- This post joins the runner of a generator skid to the side rail above it, near one end of the skid.
- Datum: the post's vertical centreline on the skid's outer face; heights from the ground. The skid's end lies on the minus side, 64 mm away.
- Above: the rail's underside at 475 mm, 74 mm deep. It is flat but for its outer edge, which is rounded with an 8 mm radius.
- Behind: the tank's wall, 70 mm in from the outer face.
- Below: the runner's upper face, level at 10 mm. From 40 mm on the plus side it turns up at 45° toward the skid's end, with a 15 mm radius in the corner. It ends 53 mm on the minus side, at a height of 103 mm, where the runner is cut off square to its slope.
- Load: the fuelled set put down on one corner, 18.5 kN upward.
- Outdoors, knocked by site traffic.
- Yearly need: 600, two a set.

A flat plate between runner and rail would buckle or fold when knocked, so the post is a channel: 112 mm across the face, with two flanges running 70 mm back to the tank's wall. All its edges then land on something that can be welded. The face's upper edge lies under the rail's rounded edge; the groove between them, 8 mm high outside and 1 mm inside, is filled in welding.

It is folded from 4 mm S235. At the weakest full section, across the 62 mm hole in the face, 707 mm² remains, and 18.5 kN gives an average of 26 MPa.

The foot is cut to follow the runner, level first and then rising at 45°. The slope stops 2 mm before the bend at the skid's end, and from there the edge is level at 106 mm. The bend therefore has a straight edge. Above the runner this leaves a gap to be filled in welding: 10 mm high where the slope stops, 3 mm where the runner's upper face ends, and 6 mm at the flange's outer face.

The face also has a 54 x 140 mm slot above the round hole. Laser cutting makes the openings and the shaped foot before the two bends.

The round hole's lower edge is at 117 mm, so without a drain, rain that comes in through the openings would stand 107 mm deep on the runner and rust the tank's wall. The plus-side flange stands on the runner's level part, and its foot therefore has a notch 20 mm wide and 10 mm high, halfway back to the tank's wall. It is cut with the rest of the foot, and the welder must leave it open. The 206 mm² of flange and bend beside the notch would bear the whole 18.5 kN at 90 MPa.

The model, in OpenSCAD:

```openscad
// Corner post B.

$fn = 96;

LENGTH = 3400;
END_X = LENGTH / 2;
SKID_H = 620;
PLATE = 4;
RAIL_H = 145;
RAIL_Z = SKID_H - RAIL_H;
RECESS = 70;  // the tank's wall stands this far behind the rail
RUNNER_T = 10;
RUNNER_R = 15;
TOE = 100;
KNEE_X = END_X - TOE - RUNNER_T * tan(22.5);  // where the runner's upper face turns up
CORNER_X = 1636;
CORNER_W = 112;
CORNER_SLOT = [54, 140];
CORNER_SLOT_Z = 306;
CORNER_HOLE = 62;
CORNER_HOLE_Z = 148;
CORNER_DRAIN = [20, 10];  // notch in the foot, left open in welding
eps = 1;

// A filled rectangle from y0 to y1, with its two corners at y0 rounded.
module trough(w, y0, y1, r) {
    hull() {
        for (side = [-1, 1])
            translate([side * (w / 2 - r), y0 + r]) circle(r);
        translate([-w / 2, y1 - 1]) square([w, 1]);
    }
}

// The section of the bent sheet, with inside radius t at both bends.
module channel(w, depth, t) {
    difference() {
        trough(w, 0, depth, 2 * t);
        trough(w - 2 * t, t, depth + eps, t);
    }
}

// Extrudes an XZ profile along y, from start to end.
module pad_y(start, end) {
    translate([0, end, 0])
        rotate([90, 0, 0])
            linear_extrude(end - start) children();
}

module foot_profile() {
    half = CORNER_W / 2;
    knee = KNEE_X - CORNER_X;
    flat = half - 2 * PLATE - 2;

    offset(r = -RUNNER_R) offset(delta = RUNNER_R)
        polygon([
            [-half - eps, -eps],
            [-half - eps, RUNNER_T],
            [knee, RUNNER_T],
            [flat + eps, RUNNER_T + flat + eps - knee],
            [flat + eps, -eps]
        ]);
    translate([flat, -eps])
        square([half - flat + eps, RUNNER_T + half - knee + eps]);
}

module corner_post_a() {
    difference() {
        linear_extrude(RAIL_Z) channel(CORNER_W, RECESS, PLATE);

        // the foot follows the runner's toe
        pad_y(-eps, RECESS + eps) foot_profile();

        // lets rain out onto the runner's level part
        translate([-CORNER_W / 2 - eps, (RECESS - CORNER_DRAIN[0]) / 2, RUNNER_T - eps])
            cube([PLATE + 2 * eps, CORNER_DRAIN[0], CORNER_DRAIN[1] + eps]);

        pad_y(-eps, PLATE + eps) {
            translate([0, CORNER_SLOT_Z])
                offset(r = 3) offset(delta = -3) square(CORNER_SLOT, center = true);
            translate([0, CORNER_HOLE_Z]) circle(d = CORNER_HOLE);
        }
    }
}

mirror([1, 0, 0]) corner_post_a();
```
